- Roofs a mini drone's electronics pod, steadies its four motors and clamps its board.
- Datum: floor under the centre, z up, angles from +x, mm.
- Pod rim below: z 19.2, radius 18.2. Hollow arms on the diagonals, 9 wide narrowing to 5.2, end in 8.8 sockets at radius 29.2.
- Motors there: 6.0 cans, tops at z 22.3, each with a 2.6 collar round its shaft up to z 22.9. Propeller hubs start at z 24.7; a 1 mm fork must pass under them.
- Board: top at z 18.05, supported at (±14.4, ±6), pushed up from below at 85, 105, 265 and 285°.
- Clear cover: 26.4 dome, 29.2 flange with its top at z 21.55.
- Screws 1.4 × 6 from below, radius 20, 1 mm off each diagonal away from the y axis, tips at z 20.1; arm floors at z 16.8.
- Pegs: 1.5 diameter, radius 36.6 on the diagonals, tops at z 19.55, on a guard with its top at z 18.3.
- Side emitters' leads: two of 0.6, side by side, cross the pod rim at 0° and two at 180°, within 1 mm above it.
- Clockwise rotors, at 45 and 225°, need a mark.
- Thrust up to 0.20 N a motor; 1 m drops.
- 200,000 a year.

One moulding can do all of this, because every neighbour is reached from below. I choose ABS, injection moulded, with a 1.15 mm wall that follows the outline of pod and arms.

A cap closes over each motor. Its roof is 0.2 mm above the can, and a 4.6 mm opening in it clears the collar by 1 mm all round, so the can never props the deck up, and four ribs that crush by 0.1 mm hold the can steady. The caps end at z 23.5, which leaves 1.2 mm for the fork.

Eight ribs of 1.3 mm reach down to the board: four over its supports and four where it is pushed from below. The round opening is 26.8 mm wide, so the cover's dome passes and its flange is caught by 1.2 mm all round.

The screw bosses stand on the arm floors, so tightening does not bend the roof. The screws reach 3.3 mm into them. Outside each cap a tab drops over its peg. Small pips mark the two arms with clockwise rotors.

CAD program (FreeCAD, mm):

```python
"""Motor deck."""

import math
import FreeCAD as App
import Part
from FreeCAD import Vector

WALL = 0.95
DRAFT = 1.0
FIT_DRAFT = 0.7  # draft of bores, posts and ribs
SHUT_OFF = 3.0  # draft where steel shuts on steel
UP = Vector(0, 0, 1)
DOWN = Vector(0, 0, -1)


def polar(radius, degrees):
    return radius * math.cos(math.radians(degrees)), radius * math.sin(math.radians(degrees))


def lean(height, degrees=DRAFT):
    return height * math.tan(math.radians(degrees))


PEG_HOLE_D = 1.75
GUARD_TOP_Z = 18.3
POD_R = 18.2
POD_SEAM_Z = 19.2
BELLY_Z = 6.0
TUB_FLOOR_Z = BELLY_Z + WALL
MOTOR_ARM_Z = 15.5
ARM_FLOOR_T = 1.3
LUG_T = 1.4
MOTOR_ARM_ROOT_W, MOTOR_ARM_END_W, MOTOR_ARM_BLEND_R = 9.0, 5.2, 5.0
WIRE_NOTCH_W, WIRE_NOTCH_H = 1.9, 1.0
DECK_TOP_Z, DECK_T = 22.7, 1.15
DECK_EDGE_R = 1.3
DECK_DRAFT = 5.0
CAP_TOP_Z, CAP_HOLE_D, CAP_DRAFT = 23.5, 4.6, 4.0
TAB_Z, TAB_T, TAB_W, TAB_END_R, TAB_PEG_R, TAB_HEEL_H = GUARD_TOP_Z + 0.1, 1.15, 3.6, 38.6, 36.6, 1.5
DECK_BEAD_R, DECK_BEAD_W, DECK_BEAD_H = 14.6, 1.4, 0.3
ARM_DIMPLE_R, ARM_DIMPLE_D, ARM_DIMPLE_DEPTH = 24.2, 1.4, 0.25
DECK_SCREW_R, DECK_SCREW_ASIDE = 20.0, -1.0
MOTOR_R = 29.2
MOTOR_ANGLES = (45, 135, 225, 315)
MOTOR_D, MOTOR_L = 6.0, 15.0
MOTOR_Z = 7.3
SOCKET_D = 8.8
SOCKET_BORE, CAP_BORE, CAP_ROOF_Z = 6.5, 6.8, MOTOR_Z + MOTOR_L + 0.2
CRUSH_RIB_D = 1.0
CRUSH = 0.1
CAP_RIB_H = 1.8
PIP_D = 1.0
PIP_H = 0.3
ARM_PIP_R = 21.2
SCREW_L = 6.0
PILOT_D = 1.1
TIP_ROOM = 0.7
BOSS_D = 3.0
DECK_SCREW_Z, DECK_BOSS_Z = MOTOR_ARM_Z - LUG_T, MOTOR_ARM_Z + ARM_FLOOR_T
CELL_L = 27.0
CELL_T = 8.0
FOAM_T, FOAM_SQUEEZE = 3.0, 0.7
END_RIB_Y = 6.0
BOARD_T = 0.8
BOARD_Z = TUB_FLOOR_Z + CELL_T + FOAM_T - FOAM_SQUEEZE
BOARD_TOP_Z = BOARD_Z + BOARD_T
LEDGE_TIP_X = CELL_L / 2 + 0.4
CLAMP_T = 1.3
BACKING_R, BACKING_ANGLES = 15.4, (85, 105, 265, 285)  # ribs where the board is pushed from below, clear of the solder joints there
COVER_R = 13.2
COVER_PLAY = 0.2


def on_arm(angle, out, aside):
    """A point along the motor arm at that angle, and aside from it toward the y axis."""
    (x, y), (u, v) = polar(out, angle), polar(aside if angle % 180 < 90 else -aside, angle + 90)
    return x + u, y + v


DECK_SCREWS = [on_arm(a, DECK_SCREW_R, DECK_SCREW_ASIDE) for a in MOTOR_ANGLES]


def turned_copies(shape, angles):
    return [shape.rotated(Vector(0, 0, 0), UP, angle) for angle in angles]


def prism(points, along):
    return Part.Face(Part.makePolygon(points + points[:1])).extrude(along)


def pod_outline(inset, z, shrink=0.0):
    """The pod with its four motor arms; with an inset, the room in it, which leaves the arms' roots thicker.

    Shrinking moves every side inward and keeps the centres of the blends."""
    pod_r, blend_r = POD_R - inset, MOTOR_ARM_BLEND_R
    root, end = MOTOR_ARM_ROOT_W / 2 - inset, MOTOR_ARM_END_W / 2 - inset
    run = MOTOR_R - (POD_R - 3)
    length = math.hypot(run, root - end)
    normal = Vector((root - end) / length, run / length, 0)
    along = Vector(normal.y, -normal.x, 0)
    side = normal.x * MOTOR_R + normal.y * end  # from the z axis to the arm's side

    # The blend touches the pod's circle and the arm's side
    centre = normal * (side + blend_r) + along * math.sqrt((pod_r + blend_r) ** 2 - (side + blend_r) ** 2)
    outward = centre * (1 / (pod_r + blend_r))
    halfway = outward + normal
    halfway.normalize()
    on_pod = outward * (pod_r - shrink)
    on_blend = centre - halfway * (blend_r + shrink)
    on_side = centre - normal * (blend_r + shrink)
    end_x = MOTOR_R - shrink
    corner = Vector(end_x, (side - shrink - normal.x * end_x) / normal.y, 0)

    def turned(point, angle, way=1):
        p = App.Rotation(UP, angle).multVec(Vector(point.x, way * point.y, 0))
        return Vector(p.x, p.y, z)

    edges = []
    for angle in MOTOR_ANGLES:
        a, b, c, d = [turned(p, angle, -1) for p in (on_pod, on_blend, on_side, corner)]
        e, f, g, h = [turned(p, angle) for p in (corner, on_side, on_blend, on_pod)]
        middle = turned(Vector(pod_r - shrink, 0, 0), angle + 45)
        edges += [
            Part.Arc(a, b, c).toShape(),
            Part.LineSegment(c, d).toShape(),
            Part.LineSegment(d, e).toShape(),
            Part.LineSegment(e, f).toShape(),
            Part.Arc(f, g, h).toShape(),
            Part.Arc(h, middle, turned(on_pod, angle + 90, -1)).toShape(),
        ]
    return Part.Wire(edges)


def pod_wall(inset, base, height, degrees):
    """The pod's outline, raised from a level and narrowing as it goes."""
    return Part.makeLoft([pod_outline(inset, base), pod_outline(inset, base + height, lean(height, degrees))], True, True)


def crush_ribs(base, height):
    """Four ribs that crush on each motor, hanging from a level, with a lead-in at their free ends"""
    r = CRUSH_RIB_D / 2
    taper = lean(height, FIT_DRAFT) / 2
    rib = Part.makeCone(r + taper, r - taper, height + 0.2, Vector(0, 0, 0.2), DOWN)
    rib = rib.fuse(Part.makeCone(r - taper, 0, 1, Vector(0, 0, -height), DOWN))
    ribs = []
    for angle in MOTOR_ANGLES:
        x, y = polar(MOTOR_D / 2 + r - CRUSH, angle)
        ribs += turned_copies(rib.translated(Vector(MOTOR_R + x, y, base)), MOTOR_ANGLES)
    return ribs


def deck_room():
    """The room under the deck and in its caps."""
    arms = pod_wall(DECK_T, POD_SEAM_Z, DECK_TOP_Z - DECK_T - POD_SEAM_Z, DECK_DRAFT)
    cap_h = CAP_ROOF_Z - POD_SEAM_Z
    bore = Part.makeCone(CAP_BORE / 2, CAP_BORE / 2 - lean(cap_h, CAP_DRAFT), cap_h, Vector(MOTOR_R, 0, POD_SEAM_Z))
    # Notches for the side emitters' leads
    reach, top = POD_R + DECK_T / 2, WIRE_NOTCH_W / 2
    foot = top + lean(WIRE_NOTCH_H, SHUT_OFF)
    notches = prism([
        Vector(-reach, -foot, POD_SEAM_Z),
        Vector(-reach, foot, POD_SEAM_Z),
        Vector(-reach, top, POD_SEAM_Z + WIRE_NOTCH_H),
        Vector(-reach, -top, POD_SEAM_Z + WIRE_NOTCH_H),
    ], Vector(2 * reach, 0, 0))
    return arms.multiFuse(turned_copies(bore, MOTOR_ANGLES) + [notches]).removeSplitter()


def board_clamp(y, tip, wall):
    """A rib from the deck's roof and wall down onto the board, at that y; tip and wall lie along it"""
    roof, free = DECK_TOP_Z - DECK_T + 0.1, wall - 0.7
    profile = [(tip, BOARD_TOP_Z), (free - 0.1, BOARD_TOP_Z), (free, POD_SEAM_Z), (wall, POD_SEAM_Z), (wall - 0.5, roof), (tip - 0.05, roof)]
    rib = prism([Vector(x, y - CLAMP_T, z) for x, z in profile], Vector(0, 2 * CLAMP_T, 0))
    foot = CLAMP_T / 2
    top = foot + lean(roof - BOARD_TOP_Z, FIT_DRAFT)
    wedge = prism([
        Vector(tip - 1, y - foot, BOARD_TOP_Z),
        Vector(tip - 1, y + foot, BOARD_TOP_Z),
        Vector(tip - 1, y + top, roof),
        Vector(tip - 1, y - top, roof),
    ], Vector(wall - tip + 2, 0, 0))
    return rib.common(wedge)


def board_clamps():
    wall_r = POD_R - WALL / 2 - 0.05
    clamps = turned_copies(board_clamp(0, BACKING_R, wall_r), BACKING_ANGLES)
    for y in (END_RIB_Y, -END_RIB_Y):
        over_ledge = board_clamp(y, LEDGE_TIP_X, math.sqrt(wall_r**2 - END_RIB_Y**2))
        clamps += turned_copies(over_ledge, (0, 180))
    return clamps


def make_deck():
    shell, room = pod_wall(0, POD_SEAM_Z, DECK_TOP_Z - POD_SEAM_Z, DECK_DRAFT), deck_room()
    ribs = crush_ribs(CAP_ROOF_Z, CAP_RIB_H) + board_clamps()

    cap_h = CAP_TOP_Z - POD_SEAM_Z
    cap = Part.makeCone(SOCKET_D / 2, SOCKET_D / 2 - lean(cap_h, CAP_DRAFT), cap_h, Vector(MOTOR_R, 0, POD_SEAM_Z))
    cap = cap.makeFillet(0.8, [e for e in cap.Edges if e.CenterOfMass.z > CAP_TOP_Z - 0.01])

    root, heel, top = SOCKET_BORE / 2 - 0.1, SOCKET_D / 2 + 0.2, TAB_Z + TAB_T
    end, shoulder = TAB_END_R - MOTOR_R, POD_SEAM_Z + TAB_HEEL_H
    profile = [(root, POD_SEAM_Z), (heel, POD_SEAM_Z), (heel, TAB_Z), (end, TAB_Z), (end, top), (heel + 1.4, top), (heel + 0.4, shoulder), (root, shoulder)]
    tab = prism([Vector(MOTOR_R + x, -TAB_W / 2, z) for x, z in profile], Vector(0, TAB_W, 0))

    # The deck's upper edge is round, except at the arms' ends in the caps
    rim = [e for e in shell.Edges if e.CenterOfMass.z > DECK_TOP_Z - 0.01 and math.hypot(e.CenterOfMass.x, e.CenterOfMass.y) < MOTOR_R - 1]
    deck = shell.makeFillet(DECK_EDGE_R, rim)
    deck = deck.multiFuse(turned_copies(cap, MOTOR_ANGLES)).removeSplitter()

    # A bead round the cover, and outside each cap a tab that drops over a peg
    bead = (DECK_BEAD_W**2 / 4 / DECK_BEAD_H + DECK_BEAD_H) / 2
    ring = Part.makeTorus(DECK_BEAD_R, bead, Vector(0, 0, DECK_TOP_Z + DECK_BEAD_H - bead))
    deck = deck.fuse(ring).removeSplitter()
    deck = deck.multiFuse(turned_copies(tab, MOTOR_ANGLES)).removeSplitter()
    deck = deck.cut(room)
    deck = deck.multiFuse(ribs).removeSplitter()

    # Screw bosses, tied to the arms' sides, stand on the floors of the motor arms
    tie_l, tie_w = BOSS_D - 0.6, 1.8
    tie = Part.makeBox(tie_l, tie_w, DECK_TOP_Z - DECK_T + 0.1 - POD_SEAM_Z, Vector(-tie_l / 2, -tie_w / 2, POD_SEAM_Z))
    ties = []
    for angle in MOTOR_ANGLES:
        x, y = on_arm(angle, DECK_SCREW_R, DECK_SCREW_ASIDE - BOSS_D / 2 + 0.2)
        ties.append(tie.rotated(Vector(0, 0, 0), UP, angle).translated(Vector(x, y, 0)))
    deck = deck.multiFuse(ties).removeSplitter()
    bosses, pilots = [], []
    for x, y in DECK_SCREWS:
        foot = Vector(x, y, DECK_BOSS_Z)
        bosses.append(Part.makeCone(BOSS_D / 2, BOSS_D / 2 + lean(DECK_TOP_Z - DECK_BOSS_Z), DECK_TOP_Z - DECK_BOSS_Z - DECK_T / 2, foot))
        pilots.append(Part.makeCylinder(PILOT_D / 2, DECK_SCREW_Z + SCREW_L + TIP_ROOM - DECK_BOSS_Z, foot))
    deck = deck.multiFuse(bosses).removeSplitter()
    deck = deck.cut(pilots)

    # A dimple on each arm, with a pad under it, and a pip on the arms of the clockwise rotors
    pad_h = DECK_T / 2 + ARM_DIMPLE_DEPTH + 0.1
    pad = Part.makeCone(ARM_DIMPLE_D / 2 + 0.3, ARM_DIMPLE_D / 2 + 0.6, pad_h, Vector(ARM_DIMPLE_R, 0, DECK_TOP_Z - DECK_T / 2 - pad_h))
    dimple = Part.makeCylinder(ARM_DIMPLE_D / 2, ARM_DIMPLE_DEPTH, Vector(ARM_DIMPLE_R, 0, DECK_TOP_Z - ARM_DIMPLE_DEPTH))
    pip = Part.makeCone(PIP_D / 2, PIP_D / 2 - 0.1, PIP_H, Vector(ARM_PIP_R, 0, DECK_TOP_Z))
    deck = deck.multiFuse(turned_copies(pad, MOTOR_ANGLES)).removeSplitter()
    deck = deck.cut(turned_copies(dimple, MOTOR_ANGLES))
    deck = deck.multiFuse(turned_copies(pip, MOTOR_ANGLES[::2])).removeSplitter()

    # Openings for the cover, the shafts and the pegs
    opening_h = CAP_TOP_Z - TAB_Z
    cover = Part.makeCylinder(COVER_R + COVER_PLAY, opening_h, Vector(0, 0, TAB_Z))
    shaft = Part.makeCylinder(CAP_HOLE_D / 2, opening_h, Vector(MOTOR_R, 0, TAB_Z))
    peg = Part.makeCylinder(PEG_HOLE_D / 2, opening_h, Vector(TAB_PEG_R, 0, TAB_Z))
    deck = deck.cut([cover] + turned_copies(shaft, MOTOR_ANGLES) + turned_copies(peg, MOTOR_ANGLES))
    return deck.removeSplitter()


result = make_deck()
Part.show(result)
```
